The robot's chest hangs on a crosswise plate that runs up and down between two hollow posts. Design that plate. Datum: its centre.

At each end it meets a guide shoe whose face is 83 mm out, with a 0.5 mm shim between. Six M4 screws come in endwise at heights ±8, ±24 and ±40. On the way it passes through a slot in the post, 8 mm wide and centred on the plate, whose lips lie 70 to 73 mm out. It must not touch them.

The chest's side plates bolt on in front with M5 screws, 57 mm out at heights ±13 and ±39. A rear cover takes two M3 screws on the centreline at ±38. Warm air from the chest leaves through slots in that cover, 70 mm wide and up to 27 mm above and below centre.

With both arms stretched and loaded, the chest tips forward with 76 N m, half of it through each end. 100 a year.

The slot sets the thin place. A plate of 8 mm would rub, so I take 10 mm for the body and neck it on both faces to 6.4 mm from 67 to 76 mm out. That leaves 0.8 mm to each lip.

Each neck twists under 38 N m. On a strip 98 mm high and 6.4 mm thick that is about 30 MPa, reckoned as solid. The M4 holes run into the neck's core and raise it somewhat, but 6061-T6 has a wide margin. The height of 98 mm comes from the outer end screws at ±40, with 7 mm of metal beyond their holes.

It is milled from plate, both faces and the outline, with the end holes tapped 13 mm deep afterwards. The width of 165 mm leaves room for the shims. A 76 × 50 mm window with 16 mm corners lets the chest's air through and saves weight where little load passes. The chest's bolts go through 5.5 mm clearance holes, and the cover's M3 holes are tapped.

The model, in build123d:

```python
"""Carriage plate. Its centre, the brief's datum, lies at (0, 34, 1093). x runs from end to end, z is up, and the chest is toward -y."""

import math
from build123d import *

CLEAR = {2: 2.4, 2.5: 2.9, 2.9: 3.4, 3: 3.4, 4: 4.5, 5: 5.5, 6: 6.6, 10: 11}
RAIL_Y = 34
NECK_T = 6.4
NECK_SPAN = (67, 76)
SHOE_X = (83, 93)
SHOE_SCREWS = range(1053, 1134, 16)
CARRIAGE_Z = (1044, 1142)
CARRIAGE_T = 10
SHIM_T = 0.5
SIDE_X = (52, 62)
TAIL_SCREWS = range(1054, 1133, 26)
BACK_SCREWS = (1055, 1131)
ADD = Mode.ADD
CUT = Mode.SUBTRACT
UNIT = {"x": Vector(1, 0, 0), "y": Vector(0, 1, 0), "z": Vector(0, 0, 1)}


def across(axis, at):
    return {"x": Plane.YZ.offset(at), "y": Plane.XZ.offset(-at), "z": Plane.XY.offset(at)}[axis]


def both(points):
    return [(s * p[0], *p[1:]) for p in points for s in (1, -1)]


def joined(arcs):
    """A face from corners, each a point or the start, middle and end of an arc."""
    edges = []
    for arc, following in zip(arcs, arcs[1:] + arcs[:1]):
        if len(arc) > 1:
            edges.append(Edge.make_three_point_arc(*arc) if len(arc) == 3 else Edge.make_line(*arc))
        if (following[0] - arc[-1]).length > 1e-6:
            edges.append(Edge.make_line(arc[-1], following[0]))
    return Face(Wire(edges))


def outline(points):
    """A polygon. A third number rounds that corner, or chamfers it if negative."""
    spots, arcs = [Vector(p[0], p[1]) for p in points], []
    for k, (p, here) in enumerate(zip(points, spots)):
        size = p[2] if len(p) > 2 else 0
        back, on = (spots[k - 1] - here).normalized(), (spots[(k + 1) % len(spots)] - here).normalized()
        if size > 0:
            half = math.acos(back.dot(on)) / 2
            reach = size / math.tan(half)
            arcs.append([here + back * reach, here + (back + on).normalized() * (size / math.sin(half) - size), here + on * reach])
        else:
            arcs.append([here - back * size, here - on * size] if size else [here])
    return joined(arcs)


def rect(u0, u1, v0, v1, r=0):
    return outline([(u0, v0, r), (u1, v0, r), (u1, v1, r), (u0, v1, r)])


def centred(w, h, r=0, at=(0, 0)):
    return rect(at[0] - w / 2, at[0] + w / 2, at[1] - h / 2, at[1] + h / 2, r)


def disc(d, at=(0, 0)):
    return Face(Wire.make_circle(d / 2, Plane((at[0], at[1], 0))))


def pad(axis, a, b, sketch, mode=ADD):
    """Extrudes a sketch, or several, from a to b along the axis."""
    faces = [across(axis, a) * s for s in (sketch if isinstance(sketch, list) else [sketch])]
    extrude(faces, amount=b - a, dir=UNIT[axis], mode=mode)


def holes(axis, a, b, d, points):
    pad(axis, a, b, [disc(d, p) for p in points], CUT)


front, rear, edge = RAIL_Y - CARRIAGE_T / 2, RAIL_Y + CARRIAGE_T / 2, SHOE_X[0] - SHIM_T
with BuildPart() as p:
    pad("y", front, rear, rect(-edge, edge, *CARRIAGE_Z))
    pad("y", front, rear, centred(76, 50, 16, (0, sum(CARRIAGE_Z) / 2)), CUT)
    holes("y", front, rear, CLEAR[5], both([(sum(SIDE_X) / 2, z) for z in TAIL_SCREWS]))
    holes("y", front, rear, 3, [(0, z) for z in BACK_SCREWS])
    for s in (1, -1):
        for face, way in ((front, -1), (rear, 1)):
            pad("y", face, RAIL_Y + way * NECK_T / 2, rect(*sorted(s * x for x in NECK_SPAN), *CARRIAGE_Z), CUT)
        holes("x", s * edge, s * (edge - 13), 4, [(RAIL_Y, z) for z in SHOE_SCREWS])

result = p.part
```
